The sensor head on a truck's gantry is a steel box with a bare front wall, 3 mm thick, 156 mm wide and 80 mm high, from z = 1,918 to 1,998. People will lean or knock against it: reckon with 300 N pushing straight in at x = -39, z = 1,958, measured from the centre line and the floor.

Stiffen that wall from outside, because the inside is full of cables. A tilted lidar under its visor occupies the wall from x = 9 to the right, and a screw head 9.5 mm across sits at x = -6. The box's top plate juts 6 mm out over the wall at z = 1,998. Nothing may reach above it, where another lidar scans. 200 a year.

A thin wall bends because it is shallow, so it gets a rib on edge: 4 mm S235, laser cut, welded on upright over the wall's full 80 mm. It stands at x = -49, 10 mm from where the push lands and well away from the screw and the visor.

For most of its height the rib is 7 mm deep. With the wall behind it, the section there is 10 mm deep instead of 3. The top 20 mm widens to 14 mm, with a short slope between.

The rib ends at z = 1,998, level with the top plate's underside, so it stays out of the upper lidar's view. As hands can reach it, its outer corners are rounded to R2, and it is powder coated with the head.

The model, in CadQuery:

```python
"""Head rib. Here x = 0 is the middle of its thickness, which stands at x = -49 on the head; y = 0 is the wall's outer face, with -y outward, and z is measured from the floor."""

import cadquery as cq

ARCH_TOP = 1998
GUSSET_T = 4
HEAD_Z0 = 1918

rib = (
    cq.Workplane("YZ")
    .polyline([
        (0, HEAD_Z0),
        (0, ARCH_TOP),
        (-14, ARCH_TOP),
        (-14, ARCH_TOP - 20),
        (-7, ARCH_TOP - 26),
        (-7, HEAD_Z0),
    ])
    .close()
    .extrude(GUSSET_T / 2, both=True)
    .edges("|X")
    .edges("not >Y")
    .fillet(2)
)

result = rib
```
